Two of these face each other in one bore, and each pushes and pulls a gripper jaw. Measure from the plane where they meet, jaws closed.

- Bore: 22.2 mm. Opening air enters through a 2 mm hole in its wall, at 0 mm.
- Behind the head sits a cushion washer, 14 × 7.8 × 1.5 mm, which must grip the rod.
- The end cap's inner face is at 19.1 mm; its hole is 8.4 mm wide, with two O-rings of 7.65 × 1.78 mm.
- Travel: 12.7 mm, ended by the washer on the cap.
- The jaw starts at 29.4 mm: an 8 mm pilot hole, 5.5 mm deep, whose last 1.8 mm is a 7.7 mm pocket with a flat 3.05 mm from the axis. An M4 screw reaches 7.1 mm in.
- The jaw swings the head up to 0.23 mm sideways; metal must not touch the bore.
- Air: up to 7 bar on either side, dry.
- 1,200 a year.

The space for the head is what travel and washer leave: 19.1 − 12.7 − 1.5 = 4.9 mm. Of this, 0.8 mm is an 11.5 mm boss. When two pistons meet, the bosses keep 1.6 mm between the heads, so opening air can get in.

Head and rod are turned as one piece from 303 stainless, which machines well and needs no joint to seal. The head is 21.6 mm across; its 0.3 mm of room all round exceeds the 0.23 mm swing, so only the O-ring touches the bore. Its groove is 18.85 mm in diameter and 2.5 mm wide, for a 2 mm cord.

The rod is 7.96 mm, a sliding fit in the jaw's pilot. It ends in a 7 mm spigot with a milled flat 2.9 mm from the axis, which keeps the rod from turning while its M4 screw is tightened. A 30° ramp behind the spigot leads the rod seals on, and tumbling takes off the flat's sharp edges.

The part in CadQuery (millimetres):

```python
"""Piston. Head and rod in one; the boss that meets the other piston lies on z = 0."""

import math
import cadquery as cq

BODY_L = 56
GAP = 1.4  # between body and closed jaw; it can pinch, so the gripper works behind the robot's guard
LEAD = 0.3  # lead-in of bores, pockets and spigots
SMALL_LEAD = 0.2  # on narrow lands
SEAL_SLOPE = math.tan(math.radians(30))  # of the lead-ins that a seal passes
DRILL_POINT = 118
PITCH = {3: 0.5, 4: 0.7, 5: 0.8}  # ISO metric coarse
THREAD_MOUTH = 0.15  # countersink beyond the major diameter
BODY_END = BODY_L / 2
JAW_Y = BODY_END + GAP
ROD_SPIGOT = dict(d=7, length=2, flat=2.9)
PILOT_D, PILOT_DEPTH = 8, 5.5  # it centres the rod
BORE = 22.2
PISTON_D = BORE - 0.6  # the full force on the longest finger swings the head up to 0.23 aside
PISTON_BOSS_D = 11.5  # the closing stop; it keeps an air space between the heads
PISTON_BOSS = 0.8
PISTON_HEAD_L = 4.1
PISTON_BACK = PISTON_BOSS + PISTON_HEAD_L
PISTON_SEAL_Z = PISTON_BOSS + PISTON_HEAD_L / 2
PISTON_L = JAW_Y + PILOT_DEPTH
ROD_D = PILOT_D - 0.04
ROD_THREAD, ROD_THREAD_DEPTH = 4, 8.5
PISTON_GROOVE = (18.85, 2.5)


def core(d):
    """Tap drill of a metric thread."""
    return round(d - PITCH[d], 2)


def drilled_depth(d, depth):
    """Full-diameter depth of the tap drill under a thread."""
    return depth + 1.6 * PITCH[d]


def point(d):
    """Length of a drill's point."""
    return d / 2 / math.tan(math.radians(DRILL_POINT / 2))


def turned(*corners):
    """A solid of revolution about z through (diameter, z) corners."""
    return (
        cq.Workplane("XZ")
        .polyline([(d / 2, z) for d, z in corners])
        .close()
        .revolve(360, (0, 0, 0), (0, 1, 0))
    )


def tapped(d, depth):
    end = drilled_depth(d, depth)
    return turned((0, 0), (d + 2 * THREAD_MOUTH, 0), (d, -THREAD_MOUTH), (d, -depth), (core(d), -depth), (core(d), -end), (0, -end - point(core(d))))


def groove(size, z, rim):
    """The ring that a groove (diameter, width), centred on z, takes out as far as the diameter rim."""
    d, width = size
    return turned((d, z - width / 2), (rim, z - width / 2), (rim, z + width / 2), (d, z + width / 2))


def spigot_corners(spigot, end):
    """Outline of a spigot, from its root to the axis."""
    neck = spigot["d"]
    return [(neck, end - spigot["length"]), (neck, end - LEAD), (neck - 2 * LEAD, end), (0, end)]


def rod_corners():
    """Outline of a piston from the back of its head; a ramp leads the rod seals on."""
    ramp = (ROD_D - ROD_SPIGOT["d"]) / 2 / SEAL_SLOPE
    return [(PISTON_D, PISTON_BACK - SMALL_LEAD), (PISTON_D - 2 * SMALL_LEAD, PISTON_BACK), (ROD_D, PISTON_BACK),
            (ROD_D, PISTON_L - ROD_SPIGOT["length"] - ramp), *spigot_corners(ROD_SPIGOT, PISTON_L)]


def key_flat(spigot, end):
    """What milling takes off a spigot's +y side for its flat and lead-in."""
    height, d = spigot["flat"], spigot["d"]
    root = end - spigot["length"]
    return (
        cq.Workplane("YZ")
        .polyline([(height, root), (height, end - LEAD), (height - LEAD, end), (d, end), (d, root)])
        .close()
        .extrude(d, both=True)
    )


piston = (
    turned((0, 0), (PISTON_BOSS_D, 0), (PISTON_BOSS_D, PISTON_BOSS), (PISTON_D - 2 * SMALL_LEAD, PISTON_BOSS), (PISTON_D, PISTON_BOSS + SMALL_LEAD), *rod_corners())
    .cut(groove(PISTON_GROOVE, PISTON_SEAL_Z, BORE))
    .cut(key_flat(ROD_SPIGOT, PISTON_L))
    .cut(tapped(ROD_THREAD, ROD_THREAD_DEPTH).translate((0, 0, PISTON_L)))
)

result = piston
```
